Each of an uncrewed aircraft's two fins plugs onto its boom by a round member, bonded in the fin and sliding in the boom. This note covers that member; 40 a year.

Datum: the fin's foot, along the member's axis. Above it, the fin has a 13 mm bore, 381 mm deep. Below it, the member enters a 50.8 mm boom through a 13 mm hole, about 14 mm under the foot. Its lower end must lie 64 mm below the foot, just above the boom's lower wall. There a threaded plug with a 10.65 mm body is bonded inside it for the retaining screw, and the plug's flange sits in a second 13 mm hole. An 8 mm dowel, 70 mm behind the member, reaches from the fin's foot into the fairing on the boom and keeps the fin from turning.

The air pushes the fin sideways with 50 N, 238 mm above the foot. Crews fit and remove the fin for every trip, so knocks are certain. Keep it light, as it sits far behind the centre of gravity.

The bending is greatest where the member enters the boom: 50 N x 252 mm = 12.6 N m. A 12.7 mm tube with a 0.9 mm wall has a section modulus of 92 mm³, so the stress is 137 MPa.

In 7075-T6, which yields near 500 MPa, that leaves more than a threefold margin for knocks in handling. 6061-T6 would leave only about twofold.

The tube is drawn stock, sawn to 444 mm: 64 mm below the foot and 380 mm above it. The lower part spans the boom, from its upper hole to the plug in its lower one, which gives a wide base against tipping. The upper part reaches through most of the fin's height and so spreads the load over its ribs. The 10.9 mm bore takes the threaded plug with room for adhesive, so the tube itself needs no machining.

CAD program (OpenSCAD, mm):

```openscad
// Fin spar. Its lower end is z = 0; the fin's foot lies at z = 64.

$fn = 96;
eps = 0.01;

// Light spar tube
d = 12.7;
wall = 0.9;
bore = d - 2 * wall;

fin_spar_run = [-64, 380];

module make_tube(d, bore, length) {
    difference() {
        cylinder(d = d, h = length);
        translate([0, 0, -eps])
            cylinder(d = bore, h = length + 2 * eps);
    }
}

make_tube(d, bore, fin_spar_run[1] - fin_spar_run[0]);
```
